A robot's spring balancer is a can that two nested coil springs try to open with up to 31 kN, and this part closes it while a 40 mm rod slides through. From the can's mouth plane, the can offers a 268 mm bore 8 mm deep, M12 threads at (±124, ±88) and (±88, ±124) mm, and 6.6 mm holes at (±114, ±114) mm for the rods that draw can and lid together; the springs, 248 mm outside with 25 mm wire and 182 mm outside with 19 mm wire, end 6 mm inside that plane and must stay centred, and the rod's eye comes within 33 mm outside it, the spanner flats on the rod within 19 mm. The rod runs in a bronze bush of 40 × 50 × 40 mm, the shop is dusty, and 3,000 balancers are built a year.

Eight M12 screws share 31 kN, about 4 kN each, so the plate can follow the can's own outline, 290 mm square with 70 mm corners. It is 18 mm thick under the screw heads and 26 mm under the springs.

Two raised steps, both 20 mm high, centre the springs. A 142 mm hub enters the inner spring with 1 mm of play all round, and a ring of 196 mm does the same for the outer one. The hub, with a nose 80 mm across and 10 mm high on it, also gives depth for the 40 mm bush and a wiper, so the outside stays at 20 mm, clear of the rod's eye. A 267.8 mm spigot centres the lid in the can.

A plain 42 mm hole beyond the bush, 1 mm clear of the rod all round, would let the rod carry grit into the bronze. So the outside has a 50 mm seat 13 mm deep, and a steel-cased rod wiper of 40 × 50 × 7 mm, 10 mm high with its lip, is pressed down to its floor, lip outward. The lip ends 3 mm below the outside, and the rod's flats, which come 1 mm below it, stay 2 mm clear. Bush, wiper seat and 3 mm of iron between them take 56 mm, where hub and plate give 46; the nose adds the other 10. It is narrower than the hub because a 142 mm hub 30 mm high would reach the inner spring's working coils, and they could rub on it.

Hub, ring and plate would be a lot of chips from solid. A sand casting in ductile iron brings them near to shape, and milling finishes the spring seats, spigot and bush seat from one side, so that they share one axis. The wiper seat is milled from the outside with the screw seats, centred on the rod hole.

CAD program (FreeCAD, mm):

```python
"""Balancer lid. x runs along the rod and out of the can; the can's mouth plane is at x = 310."""

import math
import FreeCAD as App
import Part
from FreeCAD import Vector


def polar(radius, angle, centre=(0, 0)):
    return (centre[0] + radius * math.cos(math.radians(angle)), centre[1] + radius * math.sin(math.radians(angle)))


def circle(radius, count, first=0, centre=(0, 0)):
    return [polar(radius, first + 360 * k / count, centre) for k in range(count)]


def mirrored(*spots):
    return [(a * u, b * v) for u, v in spots for a, b in ((1, 1), (-1, 1), (-1, -1), (1, -1))]


STOCK = 3  # on machined faces of castings
LEAD = 0.6  # lead-in of seats, spigots and shafts
WIDE_SLIP = 0.2
DRAFT = 1.5

CAN_MOUTH = 310
CAN_SEAT_D = 268
CAN_FLANGE = (290, 70)  # side and corner radius
CAN_SCREWS = mirrored((124, 88), (88, 124))
DRAW_BOLTS = circle(161, 4, 45)  # for the rods that draw the can and its lid together against the springs
SPRING_HUB, SPRING_RING, RING_HIGH = 142, (185, 196), 20  # the hub centres the inner spring and the ring the outer
LID_FACE, SPRING_SEAT = 328, 304
BUSH = (40, 50, 40)
WIPER_SEAT = (50, 13)  # for a steel-cased rod wiper 40 x 50 x 7, 10 high with its lip, which ends short of the rod's flats
HUB_TOP = SPRING_SEAT - RING_HIGH
NOSE_D, NOSE_HIGH = 80, 10  # on the hub, round the bush, and well inside the spring's working coils
LID_NOSE = HUB_TOP - NOSE_HIGH
LID_BACK = LID_FACE + 2


def flange_outline(x):
    """The flange's rounded square at x, drafted from the joint face as cast."""
    inset = (x - (CAN_MOUTH - STOCK)) * math.tan(math.radians(DRAFT))
    side, r = CAN_FLANGE
    middle = side / 2 - r
    arcs = []
    for k, centre in enumerate(mirrored((middle, middle))):
        points = [Vector(x, *polar(r - inset, 90 * k + angle, centre)) for angle in (0, 45, 90)]
        arcs.append(Part.Arc(*points))
    edges = []
    for arc, following in zip(arcs, arcs[1:] + arcs[:1]):
        edges.append(arc.toShape())
        edges.append(Part.LineSegment(arc.EndPoint, following.StartPoint).toShape())
    return Part.Wire(edges)


def turned(profile):
    """A profile of (radius, x) points revolved about the x axis."""
    points = [Vector(x, r, 0) for r, x in profile]
    face = Part.Face(Part.makePolygon(points + points[:1]))
    return face.revolve(Vector(0, 0, 0), Vector(1, 0, 0), 360)


def drilled(spots, d, start, end):
    """Holes along x, each with the cone of the drill's point."""
    tool = turned([(0, start), (d / 2, start), (d / 2, end), (0, end + 0.3 * d)])
    return [tool.translated(Vector(0, u, v)) for u, v in spots]


def bored(spots, d, start, end):
    """Flat-ended holes along x."""
    return [Part.makeCylinder(d / 2, end - start, Vector(start, u, v), Vector(1, 0, 0)) for u, v in spots]


# flange
flange = Part.makeLoft([flange_outline(CAN_MOUTH), flange_outline(LID_BACK)], True, True)
flange = flange.makeFillet(4, [e for e in flange.Edges if abs(e.CenterOfMass.x - LID_BACK) < 1e-4])

# nose, hub, spring seats and spigot
hub = SPRING_HUB / 2
bore, rim = SPRING_RING[0] / 2, SPRING_RING[1] / 2
spigot = (CAN_SEAT_D - WIDE_SLIP) / 2
lid_hub = turned([
    (0, LID_NOSE), (NOSE_D / 2, LID_NOSE), (NOSE_D / 2, HUB_TOP), (hub, HUB_TOP),
    (hub, SPRING_SEAT), (bore, SPRING_SEAT), (bore, HUB_TOP), (rim, HUB_TOP), (rim, SPRING_SEAT),
    (spigot - LEAD, SPRING_SEAT), (spigot, SPRING_SEAT + LEAD), (spigot, CAN_MOUTH), (0, CAN_MOUTH),
])
lid = flange.fuse(lid_hub).removeSplitter()

# bush seat, rod hole and wiper seat
bush, wiper, rod_hole = BUSH[1] / 2, WIPER_SEAT[0] / 2, 42 / 2
bush_end, wiper_end = LID_NOSE + BUSH[2], LID_BACK - WIPER_SEAT[1]
lid = lid.cut(turned([
    (0, LID_NOSE), (bush + LEAD, LID_NOSE), (bush, LID_NOSE + LEAD), (bush, bush_end),
    (rod_hole, bush_end), (rod_hole, wiper_end),
    (wiper, wiper_end), (wiper, LID_BACK - LEAD), (wiper + LEAD, LID_BACK), (0, LID_BACK),
]))

# holes that bolt the casting to the machine's table, the heads sunk under its joint face
holes = drilled(DRAW_BOLTS, 17, CAN_MOUTH - STOCK, CAN_MOUTH + 7)
holes += bored(DRAW_BOLTS, 6.6, CAN_MOUTH - STOCK, LID_BACK + 1)

# screw holes and screw seats
holes += bored(CAN_SCREWS, 13.5, CAN_MOUTH - 1, LID_FACE + 1)
holes += bored(CAN_SCREWS, 22, LID_FACE, LID_FACE + 3)
for hole in holes:
    lid = lid.cut(hole)

result = lid
Part.show(result)
```
